Each of the two switches in a motorised transfer switch is held closed by a toggle. A pair of these arms links the toggle's knee to the axis of its snap shaft.
- Swing 56° on an acetal sleeve of 7.95 diameter, which turns too.
- Take a hardened 3 mm knee pin, 8 from the axis, that is slipped in by hand.
- Along the shaft there is 1.9 of room, between a cam and a link. A block of the cam follower comes to 7.2 in front of the axis. The follower's roller is 9.4 long and the cam 9, so each end of the roller stands 0.2 out into that room. As the switch opens, the roller drops from 10 to 5.46 in front of the axis.
- Closed, each arm carries half of the 78 N contact load, 39 N.
- If a contact welds and someone forces the handle with 4.5 N m, the knee pin gets up to 4500/22 × 14/8 = 360 N. Arm and link then stand 39° out of line, so each arm is pulled with 180/tan 39° = 220 N.
- 6,000 cycles without regreasing.
- 80,000 a year.

The arm moves in one plane and 80,000 are needed a year, so it is a flat blank, stamped from 1.5 mm C45 and blackened. In the 1.9 of room that leaves 0.2 on each side, but nothing beside the end of the follower's roller.

The bore for the sleeve is reamed to 8.1, which gives 0.15 of play. The steel round it is narrower than the sheet is thick, so a bore that was only punched could be pulled out of round as the outline is cut. The eye for the knee pin is reamed to 3.05. A punched hole is torn over part of its depth, and this small eye needs its whole width to bear on the hardened pin.

The hub has a radius of 5.2. That passes the follower's block with 2 to spare, and the roller at its lowest with 0.26. A hub of 6.4 would pass the block too, but not the roller: it would reach 0.94 too far, and if an arm had slid toward the cam, the roller could land on its rim and stop the switch short of off. The radius of 5.2 leaves 1.15 of steel round the bore, which with a welded contact takes 220/(2 × 1.15 × 1.5) = 64 MPa. The far end has a radius of 3.4, so the wall round the eye is 1.87. With a welded contact the two walls take 220/(2 × 1.87 × 1.5) = 39 MPa, which C45 bears without hardening. Straight flanks join the two ends.

The part in CadQuery (millimetres):

```python
"""Toggle crank."""

import math
import cadquery as cq

SHEET = 1.5  # steel of the snap mechanisms
SLEEVE_D = 8
SLEEVE_PLAY = 0.05
PIN_D = 3
CRANK_R = 8
CRANK_EYE = PIN_D + 0.05
CRANK_ENDS = (5.2, 3.4)  # radii of the hub, which clears the follower's roller, and of the far end


def polar(radius, angle):
    return radius * math.cos(math.radians(angle)), radius * math.sin(math.radians(angle))


def arm_outline(length, hub_r, end_r):
    """A hub at the origin and a round end on +X, with straight flanks."""
    flank = math.degrees(math.acos((hub_r - end_r) / length))
    x, y = polar(end_r, flank)
    return (
        cq.Workplane("XY")
        .moveTo(*polar(hub_r, flank))
        .threePointArc((-hub_r, 0), polar(hub_r, -flank))
        .lineTo(length + x, -y)
        .threePointArc((length + end_r, 0), (length + x, y))
        .close()
    )


crank = (
    arm_outline(CRANK_R, *CRANK_ENDS)
    .extrude(SHEET / 2, both=True)
    .faces(">Z")
    .workplane(origin=(0, 0, 0))
    .hole(SLEEVE_D + 2 * SLEEVE_PLAY)
    .pushPoints([(CRANK_R, 0)])
    .hole(CRANK_EYE)
)

result = crank
```
